A drone's removable rotor arm plugs into this piece at a corner of the body; 200 a year, used in rain. From the centre of its front face, arm along +x, it stands between plates at z = ±32.5, held by M4 screws at x = -16 and -61.5, y = ±37, with gaskets squeezed to 1.4 mm along the front edge and wall seals at y = ±52. Three M5 screw heads, 8.5 mm across, rise through the lower plate to z = -29, at x = -33, y = 0 and at x = -48, y = ±6; two of a drone's four blocks are mounted upside down. The arm brings a flange 90 × 58 × 5 mm, corners R5, standing 1 proud of the face, with M4 screws at y ±37, z ±17; a 50.92 mm spigot to x = -63; a 51 × 1.5 O-ring behind the flange; and a 4.85 mm guide pin at y = 37, reaching x = -18. A floating connector is screwed on behind, M3 at x = -66, y = ±37, and two rotors pull 143 N upward at x = 436.

The moment is large and the screws sit close together in height, so the spigot has to carry it. I give it a 51 mm bore in the face and a second one in a 3 mm rear wall, 53 mm behind. There it presses with 143 × 442/53 = 1.2 kN. Two ribs, 5 mm wide, guide it from one bore to the other. Ribs and rear wall end at z = ±28.5, which clears the M5 heads by 0.5 mm either way up.

The block is milled from 7075, with the flange's seat and both bores cut in one set-up so that they line up. The seat is 4 mm deep with 0.2 mm of play and a chamfered mouth. Behind it a groove 1.15 mm deep squeezes the O-ring by 23%.

All the screws that go into the block lie at y = ±37, so on each side an 8 mm wide rail takes them, and one rail also the pin's 5 mm hole. Between its front and rear screws each rail thins to a 2 mm web with 25 mm holes, to save weight. Rebates of 1.4 mm at top and bottom set the gaskets' squeeze.

The part in CadQuery (millimetres):

```python
"""Corner block. Its face lies on x = 0 and the arm points along +x."""

from math import radians, tan
import cadquery as cq

PITCH = {2.5: 0.45, 3: 0.5, 4: 0.7, 5: 0.8, 8: 0.75}
TAP_DEPTH = {3: 7.5, 4: 10, 5: 9.5}               # usual blind holes: the thread, and the drill under it
DRILL_PAST = {3: 1.5, 4: 1.5, 5: 2}
ROOM_H = 65
ROOM_Z = ROOM_H / 2
FOAM_GAP = 1.4
GASKET_REBATE = 5.5
BLOCK_W, BLOCK_T, BLOCK_L = 104, 7, 66
WEB_Y, WEB_T, BOSS_W, BLOCK_FILLET = 37, 2, 8, 4.2        # behind the face
BLOCK_SCREW_XS = (-16, -61.5)
WEB_HOLE_D, WEB_HOLES = 25, ((-38.5, -15.5), (-38.5, 15.5))
CRADLE_Z, CRADLE_RIB, CRADLE_WALL = 28.5, 5, 3    # two ribs guide the spigot from the face to a second bore in the rear wall
FLANGE_W = 90
FLANGE_H = 58
FLANGE_R = 5
FLANGE_SUNK = 4
FLANGE_PLAY = 0.2
FLANGE_LEAD_IN = 0.8
FLANGE_SCREW_Z = 17
GUIDE_D = 5
GUIDE_L = 14
SPIGOT_D = 51
SEAL_GROOVE = (55, 1.15)


def corners(x, y):
    return [(-x, -y), (x, -y), (x, y), (-x, y)]


BLOCK_SCREWS = [(x, y) for x in BLOCK_SCREW_XS for y in (-WEB_Y, WEB_Y)]
FLANGE_SCREWS = corners(WEB_Y, FLANGE_SCREW_Z)


def tapped_hole(d, thread=None):
    """A blind metric hole under z = 0: the thread at its major diameter, the tap drill and its point."""
    thread = thread or TAP_DEPTH[d]
    core, depth = (d - PITCH[d]) / 2, thread + DRILL_PAST[d]
    profile = [(0, 0), (d / 2, 0), (d / 2, -thread), (core, -thread), (core, -depth), (0, -depth - core * tan(radians(20)))]
    return cq.Workplane("XZ").polyline(profile).close().revolve(360, (0, 0, 0), (0, 1, 0)).val()


m4, m3 = tapped_hole(4), tapped_hole(3)
inner, outer = WEB_Y - BOSS_W / 2, WEB_Y + BOSS_W / 2
neck, tail = BLOCK_SCREW_XS[0] - BOSS_W / 2, BLOCK_SCREW_XS[1] + BOSS_W / 2
waists = [((neck + tail) / 2, side * (WEB_Y + way * (WEB_T / 2 + BLOCK_FILLET))) for side in (-1, 1) for way in (-1, 1)]

block = (
    cq.Workplane()
    .center(-BLOCK_T / 2, 0)
    .rect(BLOCK_T, BLOCK_W)
    .extrude(ROOM_Z, both=True)
    .union(
        cq.Workplane()
        .pushPoints([(-BLOCK_L / 2, -WEB_Y), (-BLOCK_L / 2, WEB_Y)])
        .rect(BLOCK_L, BOSS_W)
        .extrude(ROOM_Z, both=True)
    )
    .edges("|Z")
    .edges(cq.selectors.BoxSelector((-BLOCK_T - 0.01, -outer - 0.01, -1), (-BLOCK_T + 0.01, outer + 0.01, 1)))
    .fillet(BLOCK_FILLET)
)

# the cradle: guide ribs and rear wall
pocket_l, pocket_w = -tail - BLOCK_T, inner - CRADLE_RIB / 2
pockets = (
    cq.Workplane()
    .pushPoints([(-BLOCK_T - pocket_l / 2, side * (inner + CRADLE_RIB / 2) / 2) for side in (-1, 1)])
    .box(pocket_l, pocket_w, 2 * CRADLE_Z)
    .edges("|Z")
    .fillet(BLOCK_FILLET)
)
behind = (
    cq.Workplane()
    .box(BLOCK_L, 2 * inner, 2 * CRADLE_Z)
    .edges("|Z")
    .fillet(BLOCK_FILLET)
    .translate((tail - CRADLE_WALL - BLOCK_L / 2, 0, 0))
)
cradle = (
    cq.Workplane()
    .box(BLOCK_L, 2 * WEB_Y, 2 * CRADLE_Z)
    .translate((-BLOCK_L / 2, 0, 0))
    .cut(pockets)
    .cut(behind)
)
block = block.union(cradle).cut(
    cq.Workplane().pushPoints(waists).slot2D(neck - tail, 2 * BLOCK_FILLET).extrude(ROOM_Z, both=True)
)

for z in (-ROOM_Z, ROOM_Z):                       # rebates for the body's gaskets
    block = block.cut(cq.Workplane(origin=(0, 0, z)).box(2 * GASKET_REBATE, BLOCK_W, 2 * FOAM_GAP))

for y in (outer, -inner):
    block = block.cut(
        cq.Workplane("XZ", origin=(0, y, 0)).pushPoints(WEB_HOLES).circle(WEB_HOLE_D / 2).extrude(BOSS_W)
    )

flange = (
    cq.Workplane("YZ")
    .rect(FLANGE_W + FLANGE_PLAY, FLANGE_H + FLANGE_PLAY)
    .extrude(-FLANGE_SUNK)
    .edges("|X")
    .fillet(FLANGE_R)
)
block = (
    block.cut(flange)
    .faces(">X")
    .edges(cq.selectors.BoxSelector((-0.1, -FLANGE_W / 2 - 1, -FLANGE_H / 2 - 1), (0.1, FLANGE_W / 2 + 1, FLANGE_H / 2 + 1)))
    .chamfer(FLANGE_LEAD_IN)
)

groove_x = -FLANGE_SUNK - SEAL_GROOVE[1]
bore = (
    cq.Workplane()
    .polyline([
        (-FLANGE_SUNK, 0),
        (-FLANGE_SUNK, SEAL_GROOVE[0] / 2),
        (groove_x, SEAL_GROOVE[0] / 2),
        (groove_x, SPIGOT_D / 2 + 0.4),
        (groove_x - 0.4, SPIGOT_D / 2),
        (-FLANGE_SUNK - BLOCK_L, SPIGOT_D / 2),
        (-FLANGE_SUNK - BLOCK_L, 0),
    ])
    .close()
    .revolve(360, (0, 0, 0), (1, 0, 0))
)
block = (
    block.cut(bore)
    .copyWorkplane(cq.Workplane("YZ", origin=(-FLANGE_SUNK, 0, 0)))
    .pushPoints([(WEB_Y, 0)])
    .cskHole(GUIDE_D, GUIDE_D + 1.6, 90, GUIDE_L + 1)
)

top = cq.Workplane("XY", origin=(0, 0, ROOM_Z))
bottom = cq.Workplane(cq.Plane((0, 0, -ROOM_Z), (1, 0, 0), (0, 0, -1)))
seat = cq.Workplane("YZ", origin=(-FLANGE_SUNK, 0, 0))
rear = cq.Workplane("ZY", origin=(-BLOCK_L, 0, 0))
block = (
    block.cut(top.pushPoints(BLOCK_SCREWS).eachpoint(lambda loc: m4.moved(loc), True))
    .cut(bottom.pushPoints(BLOCK_SCREWS).eachpoint(lambda loc: m4.moved(loc), True))
    .cut(seat.pushPoints(FLANGE_SCREWS).eachpoint(lambda loc: m4.moved(loc), True))
    .cut(rear.pushPoints([(0, -WEB_Y), (0, WEB_Y)]).eachpoint(lambda loc: m3.moved(loc), True))
)

result = block
```
